- Centre length of a cart's push handle. It also ties together two friction hinges that hold a tilting screen.
- Its ends press on the hinges' steel discs, 40 mm across, whose inner faces are 177 mm apart.
- From each disc these project into the part, measured from the disc's face:
  - on the axis, a 10 mm sleeve, 5.2 mm
  - also on the axis, an M6 screw, 17.3 mm, pulling with 1,030 N
  - two 4 mm hardened pins, 13.5 mm either side of the axis, 8.2 mm; they stop the part turning and lie nearly upright
- Loads at mid-length: 250 N down, 100 N fore and aft.
- Gripped by hand, in full view, wiped damp.
- Needed: 20 a year.

A hand wants a slim bar, while the two pins need height. An oval of 40 × 15 mm, set upright, serves both, and its height matches the discs. I saw it from aluminium 6063-T6 profile, mill it to 177 mm and paint it.

The fore-and-aft push bends it the weak way: 100 × 177 / 4 = 4,425 N mm on about 820 mm³, or 5 MPa. The 250 N acts along the 40 mm height, where it is far stiffer.

Both ends are alike, drilled and reamed in a jig. The sleeve's seat is 10 mm wide and 6 mm deep, with 2.5 mm of wall at the flanks. The M6 thread behind it goes to 22 mm, so the screw holds over about 11 mm. The pin holes are 4.03 mm, a slip fit, and 9.5 mm deep. All holes are deeper than what enters them, so the end faces alone take the clamp.

The model, in CadQuery:

```python
"""Bar middle. The origin is on the axis at mid-length; z runs along the bar, and x up its 40 mm height."""

import math
import cadquery as cq

PITCH = {3: 0.5, 4: 0.7, 5: 0.8, 6: 1.0, 8: 1.25, 10: 1.5}  # ISO 261 coarse
LEAD_IN = 0.4  # chamfer at the mouth of every reamed bore
SLEEVE_D = 10
TILT_SEAT = 6
BAR_H = 40
BAR_T = 15
BAR_MIDDLE_L = 177
DOWEL_D = 4
DOWEL_R = 13.5
DOWEL_DEPTH = 9.5


def core_depth(d, depth):
    """How deep a blind thread's core hole goes: its tap needs room under the tip."""
    return depth + 3 * PITCH[d]


def bar_section():
    """An oval of four arcs."""
    tip, centre = 3.5, BAR_H / 2 - 3.5
    flank = (centre**2 + BAR_T**2 / 4 - tip**2) / (BAR_T - 2 * tip)
    reach = math.hypot(centre, flank - BAR_T / 2)
    x = centre + tip * centre / reach
    y = tip * (flank - BAR_T / 2) / reach
    return (
        cq.Workplane("XY")
        .moveTo(x, y)
        .threePointArc((0, BAR_T / 2), (-x, y))
        .threePointArc((-BAR_H / 2, 0), (-x, -y))
        .threePointArc((0, -BAR_T / 2), (x, -y))
        .threePointArc((BAR_H / 2, 0), (x, y))
        .close()
    )


part = bar_section().extrude(BAR_MIDDLE_L / 2, both=True)

for end in (">Z", "<Z"):
    dowel = DOWEL_D + 0.03
    part = (
        part.faces(end)
        .workplane(origin=(0, 0, 0))
        .pushPoints([(0, 0)])
        .hole(6 - PITCH[6], core_depth(6, 22))
        .pushPoints([(0, 0)])
        .hole(6, 22)
        .pushPoints([(0, 0)])
        .cskHole(SLEEVE_D, SLEEVE_D + 2 * LEAD_IN, 90, TILT_SEAT)
        .pushPoints([(-DOWEL_R, 0), (DOWEL_R, 0)])
        .cskHole(dowel, dowel + 2 * LEAD_IN, 90, DOWEL_DEPTH)
    )

result = part
```
